- Job: upper rear cross member of a wall-hung bathroom cabinet; it spaces the sides near the wall hangers and helps to support the countertop.
- Heights are from the cabinet's underside. The sides are 967 mm apart, with 8 × 30 mm dowels at 264 and 292, centred 24 mm from the room's wall and 11 mm deep in the sides.
- The countertop's underside is at 380. It may bring 600 N to mid-length.
- In each upper corner a hanger fills 36 mm from the side, from 310 to 376, and crosses the rail's plane.
- Two water valves, 40 mm either side of the centre line, reach through this plane at about 270 and need space for hands. The drain pipe below them may rise to 271.
- Wall screws' heads stand 9 mm out from the wall behind it.
- Damp air; 3,000 a year.

The hangers and the valves take the corners and the lower middle, so the rail is a 967 × 130 mm board with three notches. It is routed from 16 mm moisture-resistant MDF and sealed with varnish. Its rear face stands 16 mm off the wall, clear of the screw heads.

The corner notches, 40 × 74 mm, leave 4 mm beside and below each hanger. The ends keep 56 mm of height, enough for both dowels at 14 mm from the edges. The middle notch is 200 mm wide and 48 mm high, and passes the valves and the pipe.

That leaves 82 mm at mid-length. If the rail took all 600 N there, the stress would be 600 × 967 / 4 / (16 × 82² / 6) = 8 MPa, which MDF bears. Inside corners have 8 and 24 mm radii, for the cutter and against cracks.

The model, in CadQuery:

```python
"""Rear rail. y counts up from its lower edge, which is 250 above the cabinet's underside; z = 0 is its rear face, toward the wall."""

import cadquery as cq

WIDTH = 1000
BOARD = 16
FOIL = 0.5  # PVC decor foil over the show face and the edges of the top, the fronts and the sides; their lengths and widths include it
INSIDE = WIDTH - 2 * (BOARD + FOIL)
REAR_RAIL_W = 130
HANGER_CUT_W, HANGER_CUT_H, PIPE_CUT_W, PIPE_CUT_H, CORNER_R = 40, 74, 200, 48, 8
DOWEL_D, DOWEL_L, DOWEL_IN, DOWEL_EDGE = 8, 30, 11, 14
END_HOLE = (DOWEL_D, DOWEL_L - DOWEL_IN + 1)


def pair(width):
    """The two dowels across a strip."""
    return DOWEL_EDGE, width - DOWEL_EDGE


def board(length, width, dowels=(), thick=BOARD):
    """A board with its worked face at z = 0, bored for dowels in both ends; edges that are only sanded are drawn square"""
    b = cq.Workplane("XY").center(0, width / 2).rect(length, width).extrude(-thick)
    for s in (-1, 1):
        holes = (
            cq.Workplane("YZ", origin=(s * length / 2, 0, -thick / 2))
            .pushPoints([(y, 0) for y in dowels])
            .circle(END_HOLE[0] / 2)
            .extrude(-s * END_HOLE[1])
        )
        b = b.cut(holes)
    return b


hanger_cuts = (
    cq.Workplane("XY")
    .pushPoints([(-INSIDE / 2, REAR_RAIL_W), (INSIDE / 2, REAR_RAIL_W)])
    .rect(2 * HANGER_CUT_W, 2 * HANGER_CUT_H)
    .extrude(-BOARD)
    .edges("|Z")
    .fillet(CORNER_R)
)
pipe_cut = (
    cq.Workplane("XY")
    .rect(PIPE_CUT_W, 2 * PIPE_CUT_H)
    .extrude(-BOARD)
    .edges("|Z")
    .fillet(3 * CORNER_R)
)

result = (
    board(INSIDE, REAR_RAIL_W, pair(REAR_RAIL_W - HANGER_CUT_H))
    .cut(hanger_cuts)
    .cut(pipe_cut)
)
```
